A substation's roof is held down by six headed studs that slide sideways into forked lugs on the frame. Design the stud; 1,200 a year.

The datum is the underside of the roof's edge sheet. Above it are the sheet, 2 mm thick with an 11 mm hole, and a 12 mm steel plate tapped M10. Below it is the lug, 12 mm thick, its top at the datum, with a slot 22 mm wide. The roof may sit up to 4 mm off centre across the slot, and the stud must still enter and hold. A frame rail's upright face is 25 mm from the slot's centre line, and the stud must never touch it.

Wind lifts the roof with 14 kN in all. As the studs won't share it evenly, allow 5 kN on one. The place is damp but sheltered from rain.

The rail limits the head. With the roof 4 mm off centre, 21 mm remain from the stud's axis. A hexagon of 36 mm across flats has its corners at 20.8 mm, so it just clears. It still laps the lug by at least 3 mm on the worse side, and a spanner fits it.

The neck is 14 mm across, which gives the 4 mm of float each way in the 22 mm slot. It is 13 mm long, so the head passes under the 12 mm lug with 1 mm to spare.

Above the neck's shoulder, which pulls up against the sheet, an M10 thread fills the tapped plate and ends flush with its top. The weakest section is the 7.7 mm relief next to the shoulder: 5,000 N / 46.6 mm² = 107 MPa, easy for S355.

It is turned from 36 mm hexagon bar, so the head needs no milling, and then zinc-plated.

The part in build123d (millimetres):

```python
"""Roof stud. Screwed up tight against the eave; its head hangs under a lug.

Drawn upside down: z = 0 is the underside of the eave's sheet, and +z points down."""

from build123d import *

EAVE_T = 2
ROOF_NUT_BAR = (30, 12)
ROOF_LUG = (70, 50, 12)
ROOF_STUD_NECK, ROOF_STUD_HEAD, ROOF_STUD_RELIEF = (14, ROOF_LUG[2] + 1), (36, 9), (7.7, 3)  # across, high
X, Y, Z = Vector(1, 0, 0), Vector(0, 1, 0), Vector(0, 0, 1)
ACROSS = {"X": (Plane.YZ, X), "Y": (Plane.XZ, Y), "Z": (Plane.XY, Z)}


def outline(*corners):
    """A polygon; a corner's third number is its radius."""
    with BuildSketch(mode=Mode.PRIVATE) as sketch:
        Polygon(*[c[:2] for c in corners], align=None)
        for u, v, radius in (c for c in corners if len(c) > 2):
            fillet(sketch.vertices().sort_by_distance((u, v, 0))[0], radius)
    return sketch.sketch


def hexagon(flats):
    with BuildSketch(mode=Mode.PRIVATE) as sketch:
        RegularPolygon(flats / 2, 6, major_radius=False)
    return sketch.sketch


def pad(axis, sketch, start, end, mode=Mode.ADD):
    """Extrudes a sketch along an axis. Its coordinates are (y, z) for X, (x, z) for Y and (x, y) for Z."""
    plane, way = ACROSS[axis]
    extrude(Pos(way * min(start, end)) * (plane * sketch), amount=abs(end - start), dir=way, mode=mode)


def turn(*profile):
    """Revolves corners (r, z) about Z."""
    revolve(Plane.XZ * outline(*profile), Axis.Z)


(neck, neck_l), (flats, head_h), (relief, relief_l), tip = ROOF_STUD_NECK, ROOF_STUD_HEAD, ROOF_STUD_RELIEF, -EAVE_T - ROOF_NUT_BAR[1]
with BuildPart() as p:
    turn((0, tip), (4, tip), (5, tip + 1), (5, -relief_l), (relief / 2, -relief_l), (relief / 2, 0), (neck / 2, 0), (neck / 2, neck_l), (0, neck_l))
    pad("Z", hexagon(flats), neck_l, neck_l + head_h)

result = p.part
```
